An idler at the front of a belt-driven plotter must sit at its belt's height, with its lower bearing face 3 mm above a steel washer of 15 mm diameter. Fill that gap round the M5 axle, which clamps the stack with up to 1,200 N. The flanged bearing above has a 5 mm bore and an inner ring 8.4 mm across. Its shield is recessed 0.6 mm, and its outer ring, which turns, begins at 13.8 mm diameter. The belt loads the idler sideways with 80 N. Yearly need: 600, for dry indoor machines.

The sleeve may press on the bearing's inner ring but must never touch the part that turns. Its outside diameter therefore has to lie between 8.4 and 13.8 mm. Bar of 9.525 mm (3/8 inch) fits that window as bought. After a 0.2 mm edge chamfer the end face is still 9.1 mm across, so it covers the whole inner ring, and the recessed shield stays clear.

It is turned from 6061-T6 and parted off at 3 mm, the length that sets the belt's level. The 5.2 mm bore slides over the M5 axle and has a small lead-in at one end. On the ring the contact area is about 31 mm², so the clamp gives 1,200 / 31 = 39 MPa, far below the alloy's yield. The aluminium stays bare.

The model, in CadQuery:

```python
"""Front spacer."""

import cadquery as cq

WASHER = {3: (3.2, 9, 0.8), 5: (5.3, 15, 1)}  # ISO 7093: bore, diameter, thickness
PROFILE = 20
FOOT_H = 15
BEAM_Z = FOOT_H + 2 * PROFILE
BEAM_TOP = BEAM_Z + PROFILE
LOW_Z = 102
BEARING_W = 5
SPACER_EDGE = 0.2
LAYER_T = 6
LAYERS = {-1: 3, 1: 5}
WASHER_T = WASHER[5][2]
FRONT_SPACER_D, FRONT_SPACER_BORE = 9.525, 5.2  # it brings the front idler to its belt's level
FRONT_SPACER_L = LOW_Z - BEARING_W - (BEAM_TOP + LAYERS[-1] * LAYER_T + WASHER_T)
d = FRONT_SPACER_D
length = FRONT_SPACER_L
bore = FRONT_SPACER_BORE

result = (
    cq.Workplane("XY")
    .circle(d / 2)
    .extrude(length)
    .edges("%CIRCLE")
    .chamfer(SPACER_EDGE)
    .faces(">Z")
    .workplane(origin=(0, 0, length))
    .cskHole(bore, bore + 2 * SPACER_EDGE, 90)  # lead-in for the screw
)
```
